- Job: turns the pinion that drives a lapping machine's ring gear, at 71 rpm.
- Datum: lower face of the deck bearing's inner ring; heights in mm, upward.
- Bearing: bore 40, from 0 to 49.2, its middle at 19. It comes on from above.
- Below: a muff coupling, bore 42 and 112 long, from -292.5 to -180.5, with a 12 mm keyway. It joins a stub shaft that ends at -244.5. For service the muff must slide up clear of the stub, so that the gearbox can leave sideways.
- Above: a pinion, bore 35 with a 10 mm keyway, from 105.5 to 170.5. Its wheel, 30 wide, works at 138.5 to 168.5.
- Room: a basin closes the space at 190; the deck's hole is 56 wide, and the shaft enters through it from above.
- Load: 480 N m at the ring through 112:48 teeth, so 206 N m, on a pitch radius of 72.
- Greased, no slurry. 60 a year.

The pinion overhangs the bearing, so bending sets the size. The tooth force is 206 / 0.072 / cos 20° = 3,050 N. With the wheel at its working height it acts 134 mm above the bearing's middle and gives 410 N m. On 40 mm that is about 65 MPa, which C45 carries without hardening.

Bearing and pinion come on from above, so the shaft steps down upward from a 46 mm collar: 40 mm for the bearing, 39.8 mm as far as the pinion, then 35 mm. The collar passes the deck's 56 mm hole, and the bearing's ring sits on it.

An M30 × 1.5 thread at the top takes a lock nut. The 35 mm seat ends 1 mm inside the pinion, so the nut presses on the pinion and not on the shaft.

At the bottom the 42 mm seat is 112 mm long, and takes the whole muff when that is pushed up. The shaft is turned between centres, and bearing, pinion and muff seats are ground.

CAD program (build123d, mm):

```python
"""Ring countershaft. z = 0 is its lower end, 228.5 below the lower face of the bearing's ring; the heights in the constants count from the floor under the machine."""

import math
from build123d import *

PLATE_32 = 31.75
JOURNAL_FIT = 0.015  # m5 under a bearing's inner ring
SLIP_FIT = 0.025  # g6 in the H7 bore of a keyed hub
KEY_FIT = 0.02  # N9 across a keyseat
RELIEF_W, RELIEF_DEEP = 3, 0.3  # run-out for the grinding wheel at a shoulder
SPOT_FACE = 1.5  # depth to which a seat is machined into rolled plate
DECK_TOP = 600
DECK_Z = DECK_TOP - PLATE_32
GROOVE_DEEP = 5
RING_DROP = 25
RING_OVERRUN = 1
RING_STROKE = RING_DROP + GROOVE_DEEP + RING_OVERRUN  # the ring gear's whole lift, from stop to stop
LOWER_TAPER = (95, 145, 32)
SUN_SEAT_D = 58
SUN_GRUB_Z = 1011
DRUM_SHAFT_D = 40
DRUM_TAIL_D = 35
FACE = 30
RING_PINION_Z = 706
PINION_LAP = 2
RING_SHAFT_D = 46
RING_PINION_BORE = 35
LIFT_PINION_BORE = 16
PINION_THREAD, PINION_NECK_D, PINION_THREAD_L = 30, 27.7, 13
FLANGE_UNIT_Z = DECK_TOP - SPOT_FACE
COUNTER_TOP = 655
COUNTER_D = 42
JOURNAL_D = 40
JOURNAL_Z = FLANGE_UNIT_Z + 2
MUFF_Z = 308
MUFF_L = 112
MUFF_GAP = 16
LIFT_SPACER_H = 45
WORM_075 = dict(centres=75, foot=86, top=119, long=172, wide=112, hub=120, bore=28, side=57, spigot=95, circle=115, thread=8, reach=112.5, rails=(-110, 142))
WORM_040 = dict(centres=40, foot=50, top=71.5, long=100, wide=71, hub=78, bore=18, side=36.5, spigot=60, circle=75, thread=6, reach=70)
KEYS = {11: (4, 4, 2.5), 16: (5, 5, 3), 18: (6, 6, 3.5), 24: (8, 7, 4), 28: (8, 7, 4), 35: (10, 8, 5), 40: (12, 8, 5), 42: (12, 8, 5), 58: (12, 8, 5), 95: (20, 12, 7.5)}  # DIN 6885, but smaller for 58 and 95


def outline(points):
    """A face through (x, y) or (x, y, corner radius), looking along +z."""
    runs = []
    for before, point, after in zip([points[-1], *points], points, [*points[1:], points[0]]):
        p = Vector(*point[:2])
        if len(point) < 3:
            runs.append([p])
            continue
        a, b = (Vector(*before[:2]) - p).normalized(), (Vector(*after[:2]) - p).normalized()
        half = math.acos(a.dot(b)) / 2
        leg = point[2] / math.tan(half)
        runs.append([p + a * leg, p + (a + b).normalized() * (point[2] / math.sin(half) - point[2]), p + b * leg])
    edges = []
    for run, following in zip(runs, [*runs[1:], runs[0]]):
        if len(run) == 3:
            edges.append(Edge.make_three_point_arc(*run))
        if (following[0] - run[-1]).length > 1e-6:
            edges.append(Edge.make_line(run[-1], following[0]))
    face = Face(Wire(edges))
    return face if face.normal_at().Z > 0 else -face


def section(*points):
    """Half the section of a round piece, through (diameter, z) or (diameter, z, corner radius)."""
    return Plane.XZ * outline([(p[0] / 2, *p[1:]) for p in points])


def stepped(bore, start, *steps, edge=1, mouth=0):
    """The section of a shaft with chamfered ends: steps of (diameter, height reached) or, for a cone, (diameter, height, diameter there); the height start becomes z = 0."""
    points, z = [], 0
    for d, top, *cone in steps:
        points += [p for p in ((d, z), (cone[0] if cone else d, top - start)) if p not in points]
        z = top - start
    low, high = points[0][0], points[-1][0]
    inside = [(bore + 2 * mouth, z), (bore, z - mouth), (bore, mouth), (bore + 2 * mouth, 0)] if mouth else [(bore, z), (bore, 0)]
    return section((low - 2 * edge, 0), (low, edge), *points[1:-1], (high, z - edge), (high - 2 * edge, z), *inside)


def under_shoulder(d, top):
    """The steps of a ground seat and the relief in which it ends."""
    return (d, top - RELIEF_W), (round(d) - 2 * RELIEF_DEEP, top)


def over_shoulder(d, shoulder, top):
    return (round(d) - 2 * RELIEF_DEEP, shoulder + RELIEF_W), (d, top)


def oblong(w, h, r=0, at=(0, 0, 0)):
    return Pos(*at) * outline([(x * w / 2, y * h / 2, r)[: 3 if r else 2] for x, y in ((1, -1), (1, 1), (-1, 1), (-1, -1))])


def keyseat_outline(d, middle, long):
    wide = KEYS[d][0] - KEY_FIT
    return oblong(wide, long, wide / 2, (0, middle))


def keyseat(d, middle, long, turn=0):
    _, high, sunk = KEYS[d]
    extrude(Rot(0, 0, turn) * (Plane.YZ.offset(d / 2 - sunk) * keyseat_outline(d, middle, long)), high, mode=Mode.SUBTRACT)


LIFT_AXIS_Z = DECK_Z - LIFT_SPACER_H - WORM_040["side"]
SHAFT_KEYS = {
    "Spindle": [(LOWER_TAPER[0], 534, 50)],
    "Sun shaft": [(SUN_SEAT_D, 460, 32), (SUN_SEAT_D, 460, 32, 180), (SUN_SEAT_D, SUN_GRUB_Z, 36)],
    "Drum shaft": [(DRUM_TAIL_D, 390, 36), (DRUM_TAIL_D, 390, 36, 180), (DRUM_SHAFT_D, 1123, 56)],
    "Main countershaft": [(COUNTER_D, 260, 63), (COUNTER_D, 375, 63), (COUNTER_D, 523.5, 36)],
    "Sun countershaft": [(WORM_075["bore"], 245, 63), (COUNTER_D, 433, 63)],
    "Ring stub shaft": [(WORM_075["bore"], 245, 63), (COUNTER_D, 333, 36)],
    "Ring countershaft": [(COUNTER_D, 396, 36), (RING_PINION_BORE, 740, 50)],
    "Lift shaft": [(WORM_040["bore"], LIFT_AXIS_Z, 40), (LIFT_PINION_BORE, 678, 25)],
}


def keyseats(shaft, start):
    for d, z, long, *turn in SHAFT_KEYS[shaft]:
        keyseat(d, z - start, long, *turn)


RING_PINION_TOP = RING_PINION_Z + FACE + RING_STROKE + 2 * PINION_LAP
PINION_THREAD_Z = RING_PINION_TOP - 1 + RELIEF_W
RING_STUB_TOP, RING_SHAFT_Z = (MUFF_Z + (MUFF_L + s * MUFF_GAP) / 2 for s in (-1, 1))

with BuildPart() as part:
    revolve(stepped(0, RING_SHAFT_Z, *under_shoulder(COUNTER_D - SLIP_FIT, RING_SHAFT_Z + MUFF_L + RELIEF_W), (RING_SHAFT_D, JOURNAL_Z),
                    *over_shoulder(JOURNAL_D + JOURNAL_FIT, JOURNAL_Z, COUNTER_TOP), (JOURNAL_D - 0.2, RING_PINION_Z),
                    *over_shoulder(RING_PINION_BORE - SLIP_FIT, RING_PINION_Z, RING_PINION_TOP - 1), (PINION_NECK_D, PINION_THREAD_Z), (PINION_THREAD, PINION_THREAD_Z + PINION_THREAD_L)), Axis.Z)
    keyseats("Ring countershaft", RING_SHAFT_Z)

result = part.part
```
